In a rack drive, a coil spring pushes a swinging bearing block so that its pinion stays in the rack. Something fixed has to back up the spring and hold the screw that limits the swing.

Requirements, measured from the carrying plate's face and the midpoint between its two screw holes:
- The plate is steel, 12 mm thick, with two 5.5 mm holes 19 mm apart, square to the spring's axis.
- The spring is 18 mm in diameter and 24 mm long when fitted. Its axis is 16 mm above the plate.
- Its seat must stand 6 mm from the line of the holes, toward the swinging block.
- An M6 stop screw runs through the spring on the same axis. It must be adjustable and lockable from behind.
- Force: up to 400 N along the axis.
- On one side a motor's flank stands 22.7 mm from the midpoint.
- 120 a year, in a dusty workshop.

I need a small upright with a flat seat for the spring, a thread through it and two threads in its foot. A 30 mm length of 30 x 12 mm bright steel flat gives all of this without milling.

The thickness of 12 mm puts the seat 6 mm from the screw line, as asked, and gives the M6 stop screw 12 mm of thread. A nut on the back locks it. The 18 mm spring sits between 7 and 25 mm above the plate, so its whole end bears on the 30 x 30 mm face. On the motor's side 7.7 mm stay free.

The spring tries to tip the post over its rear edge. The two M5 screws in the foot hold it with 400 x 16 / 6 = 1070 N, or about 530 N each, which is light for M5. Their threads are 10 mm deep. The post is tapped in a jig and zinc-plated against rust.

The model, in CadQuery:

```python
"""Spring post."""

import cadquery as cq

PITCH = {3: 0.5, 4: 0.7, 5: 0.8, 6: 1, 8: 1.25, 16: 2}

CARRIER_ZS = (30, 42)  # the end plate or shelf that carries the reducer
SPRING_Z = 58
SPRING_POST_T = 12


def blind_threads(body, size, pitch, depth):
    """Tapped holes whose core is drilled three pitches deeper."""
    return (
        body.rarray(pitch, 1, 2, 1)
        .circle(size / 2)
        .cutBlind(depth)
        .rarray(pitch, 1, 2, 1)
        .circle((size - PITCH[size]) / 2)
        .cutBlind(depth + 3 * PITCH[size])
    )


part = cq.Workplane("XY").box(30, SPRING_POST_T, 30, centered=(True, True, False))
part = blind_threads(part, 5, 19, 10)

cross_hole = (
    cq.Workplane("XZ", origin=(0, 0, SPRING_Z - CARRIER_ZS[1]))
    .circle(6 / 2)
    .extrude(SPRING_POST_T / 2, both=True)
)

result = part.cut(cross_hole)
```
